A gear motor turns a track sprocket made of two sheet discs. This part joins them. Distances run outward along the shaft from the end of the motor's fixed boss.

1. Shaft: 6 mm across, 5.5 mm over its flat, ending at 15 mm. The flat starts at 3 mm.
2. Inner disc: 2 mm thick, from 10.5 to 12.5 mm. Its centre can be cut to suit, and it must be driven without relying on friction.
3. Outer disc: its inner face is at 37.5 mm, and its centre hole is 4.3 mm.
4. Three screw heads and standoffs join the discs. They come within 8.2 mm of the axis, 120 degrees apart.
5. Peak torque is 0.49 N m, in both directions.
6. The sprocket must come off without disturbing the motor.

The need is 4,000 a year, for dry indoor use.

Driving a disc by shape calls for flats, and hexagon bar has them already. The hub is sawn from 14 mm bar of 6061-T6 and turned at both ends, so no flats are milled. Set with its flats toward the three screw heads, it stays 1.2 mm clear of them; its corners, 8.1 mm from the axis, fall between.

It starts 1 mm from the motor's boss, so it can't rub, and is 36.5 mm long, so that its far end seats the outer disc. An M4 thread there, 10 mm deep, takes the screw that holds the sprocket. Undoing it frees the discs while the hub stays on the shaft.

The 6 mm bore is 16 mm deep for the 14 mm of shaft that enters. An M4 set screw 5.5 mm from the mouth lands on the shaft's flat. At peak torque the force at the shaft's surface is 0.49 / 0.003 = 163 N. About 5 mm of solid metal remains between bore and end thread.

The model, in FreeCAD:

```python
"""Sprocket hub. Hexagon bar with flats across y; the bore for the 6 mm D shaft opens at z = 0."""

import math
import FreeCAD as App
import Part
from FreeCAD import Vector

SHEET = 2
M4 = 4
HULL_OUT = 70  # half width
HULL_IN = HULL_OUT - SHEET
TRACK_X = 99  # the middle of track, wheels and sprocket
BOSS_H = 6
SHAFT_D = 6
LEAD_IN = 0.3
SPROCKET_GAP = 25
HUB_AF = 14
HUB_FROM = HULL_IN + BOSS_H + 1
HUB_L = TRACK_X + SPROCKET_GAP / 2 - HUB_FROM
HUB_BORE_L, HUB_SCREW_AT, HUB_M4 = 16, 5.5, (10, 12.5)
UP = Vector(0, 0, 1)
DOWN = Vector(0, 0, -1)


def drilled(d, depth):
    """The room of a blind hole from z = 0 down, with the drill's point."""
    hole = Part.makeCylinder(d / 2, depth, Vector(0, 0, 0), DOWN)
    point = Part.makeCone(d / 2, 0, d / 2 / math.tan(math.radians(59)), Vector(0, 0, -depth), DOWN)
    return hole.fuse(point).removeSplitter()


def tapped(d, pitch, depths):
    """The room of a blind thread from z = 0 down."""
    hole = Part.makeCylinder(d / 2, depths[0], Vector(0, 0, 0), DOWN)
    return hole.fuse(drilled(d - pitch, depths[1])).removeSplitter()


bore, thread = drilled(SHAFT_D, HUB_BORE_L), tapped(M4, 0.7, HUB_M4)

corner_r = HUB_AF / 2 / math.cos(math.radians(30))
corners = [Vector(corner_r * math.cos(math.radians(60 * i)), corner_r * math.sin(math.radians(60 * i)), 0) for i in range(6)]
hub = Part.Face(Part.makePolygon(corners + corners[:1])).extrude(UP * HUB_L)

# turned lead-ins on the corners
profile = [(0, 0), (HUB_AF / 2, 0), (HUB_AF / 2 + 2, 2), (HUB_AF / 2 + 2, HUB_L - 2), (HUB_AF / 2, HUB_L), (0, HUB_L)]
points = [Vector(0, r, z) for r, z in profile]
turned = Part.Face(Part.makePolygon(points + points[:1])).revolve(Vector(0, 0, 0), UP, 360)
hub = hub.common(turned)

hub = hub.cut(bore.rotated(Vector(0, 0, 0), Vector(1, 0, 0), 180))
hub = hub.cut(Part.makeCone(SHAFT_D / 2 + LEAD_IN, SHAFT_D / 2, LEAD_IN))
hub = hub.cut(thread.translated(Vector(0, 0, HUB_L)))
hub = hub.cut(Part.makeCylinder(M4 / 2, HUB_AF, Vector(0, 0, HUB_SCREW_AT), Vector(0, 1, 0)))  # set screw

result = hub.removeSplitter()
Part.show(result)
```
